A strain wave gear drives the next link of a robot arm through this flange. Ten a year are needed. All depths are measured back from the face on which the link sits.

1. Link: 16 mm centring bore, eight M4 clearance holes equally spaced on a 56 mm circle, and a hole for a 3 mm dowel midway between two of them.
2. Bearing: bore 50 mm, from 6 to 19 mm deep. Its inner ring is 63.5 mm across at the face and must be clamped.
3. Gear hub: enters the bearing from behind, with its front at 16.1 mm. Eight M5 screws of class 12.9 on a 24 mm circle come through it and end 9.3 mm deep.
4. Housing: a fixed lip, bore 71.5 mm, from 2 to 6 mm deep. Grease must stay behind it. The seal is a ring of 1.5 mm cord.
5. A 10.03 mm cable tube is pressed in on the axis.
6. Peak torque 107 N m, with the same again as tilting moment.

All the torque passes through two rings of threads in little depth, so I choose 7075, turned from bar, with the holes made on the mill.

The head is 71 mm across and runs in the lip with 0.25 mm all round. A groove 2 mm wide with a 69 mm floor leaves the cord 1.25 mm of height, a squeeze of 17 %. Behind the head a 50.01 mm spigot fits the bearing tightly. It ends at 16 mm, 0.1 mm short of the gear hub, so the M5 screws pinch the bearing's inner ring between head and hub.

Those M5 threads are blind, which keeps grease away from the link. The screws engage by 6.7 mm. At about 10 kN each and a friction of 0.15 they hold 144 N m on their small circle. The eight M4 threads use the full 6 mm of the head. A 15.96 mm boss, 2 mm high, centres the link, and a pressed dowel fixes its angle. The 10 mm bore grips the cable tube.

CAD program (build123d, mm):

```python
"""Large output flange."""

from types import SimpleNamespace
from build123d import *

SLIP = 0.04  # play of a spigot, taken off the shaft
SEAT = 0.01  # interference of the bearing seat
LEAD = 0.4  # lead-in chamfer
PITCH = {2.5: 0.45, 3: 0.5, 4: 0.7, 5: 0.8, 6: 1, 8: 1.25, 12: 1.5}
DOWEL = 3
DOWEL_L = 8
PROUD, LIP, WEB = 2, 4, 6.5
RING_FLANGE = 5
CASE_FLANGE = 6
PILOT_D, PILOT_H = 16, 2
TUBE_D = 10
SHAFT_D = 14
WAVE_H = 1
CAP_SPIGOT = 2
CAP_FLANGE = 3
CAP_BOSS = 1.5
BRAKE_L = 10
PILLAR_L = 5
BOARD_T = 1.6
MAGNET_T = 4
END_TURNS = 4.5


def joint_sizes(**given):
    """A joint's catalogue sizes, and the levels of its stack that follow from them."""
    j = SimpleNamespace(**given)
    j.race = (j.bore + j.outer) / 2 - 1
    j.hub = j.race + 7
    j.bearing_z = -PROUD - LIP - j.wide
    j.cup_z = j.bearing_z - 2
    j.spline_z = j.cup_z - j.cup - j.spline_w
    j.web_z = j.spline_z - WEB
    j.band_z = -PROUD - j.length
    j.ring_z = j.band_z - RING_FLANGE
    j.seat_z = j.ring_z - CASE_FLANGE
    j.flange = j.case_pcd + 6
    j.stack_z = j.web_z - 0.7 - END_TURNS - j.stack
    j.end_z = j.stack_z - END_TURNS - 0.7 - CAP_SPIGOT
    j.mount_z = j.end_z - CAP_FLANGE
    j.brake_z = j.mount_z - CAP_BOSS - BRAKE_L
    j.board_z = j.brake_z - PILLAR_L
    j.front_z = j.web_z - WAVE_H
    j.rear_z = j.mount_z - CAP_BOSS
    j.magnet_z = j.board_z - BOARD_T - MAGNET_T / 2 - 0.5
    return j


LARGE = joint_sizes(name="Large", band=97, length=38, bore=50, outer=80, wide=13, spline=70, spline_w=7.5, spline_pcd=62, cup=21.3, teeth=50.8, boss=32, boss_t=4.3, boss_bore=16, boss_pcd=24,
                    cam_bore=SHAFT_D, stator=60, stack=18, air=43, rotor=33, barrel=77, mount_pcd=68.5, case_pcd=87, long_screw=55, out_pcd=56, out_screws=8, out_turn=180, screw=4,
                    cup_screw=(5, 18), cup_screws=8, spline_screws=12, gear=20, torque=(52, 107), motor=0.9, brake=0.75, grams=(130, 56, 84, 222, 83, 170, 120))
DOWN = (Align.CENTER, Align.CENTER, Align.MAX)
FLIP = Rot(180, 0, 0)


def half_section(*corners):
    """A turned piece's half section through (diameter, z); a third number chamfers that corner."""
    spots, points = [Vector(c[0] / 2, c[1]) for c in corners], []
    for k, (corner, spot) in enumerate(zip(corners, spots)):
        sides = (spots[k - 1], spots[(k + 1) % len(spots)])
        points += [spot + (side - spot).normalized() * corner[2] for side in sides] if len(corner) > 2 else [spot]
    return Plane.XZ * Face(Wire.make_polygon(points))


def circle_of(pcd, count, z=0, start=0):
    return [Rot(0, 0, start + 360 * k / count) * Pos(pcd / 2, 0, z) for k in range(count)]


def flipped(places):
    return [place * FLIP for place in places]


def drill(places, d, depth):
    with Locations(*places):
        Cylinder(d / 2, depth, align=DOWN, mode=Mode.SUBTRACT)


def tap(places, d, depth):
    """Blind threads, with the core hole two pitches deeper."""
    drill(places, d, depth)
    drill(places, d - PITCH[d], depth + 2 * PITCH[d])


def output_holes(j, z=0):
    return circle_of(j.out_pcd, j.out_screws, z, j.out_turn)


def dowel_hole(j, z=0):
    return [Rot(0, 0, j.out_turn + 540 / j.out_screws) * Pos(j.out_pcd / 2, 0, z)]


def cup_holes(j, z=0):
    return circle_of(j.boss_pcd, j.cup_screws, z, 30)


j = LARGE
bore = TUBE_D

front, back, groove = -PROUD - LIP, j.bearing_z + 3, j.hub - 2
with BuildPart() as flange:
    revolve(half_section(*([(bore, PILOT_H, 0.3)] if bore else [(0, PILOT_H)]), (PILOT_D - SLIP, PILOT_H, LEAD), (PILOT_D - SLIP, 0), (j.hub, 0, LEAD), (j.hub, -2.9), (groove, -2.9), (groove, -4.9),
                         (j.hub, -4.9), (j.hub, front + 0.3), (j.race - 1, front + 0.3), (j.race - 1, front), (j.bore + SEAT, front), (j.bore + SEAT, back, LEAD), (bore, back)), Axis.Z)
    drill(output_holes(j), j.screw, PROUD + LIP)
    tap(flipped(cup_holes(j, back)), j.cup_screw[0], j.cup_screw[1] - 8.5)
    drill(dowel_hole(j), DOWEL - 0.02, DOWEL_L / 2)

result = flange.part
```
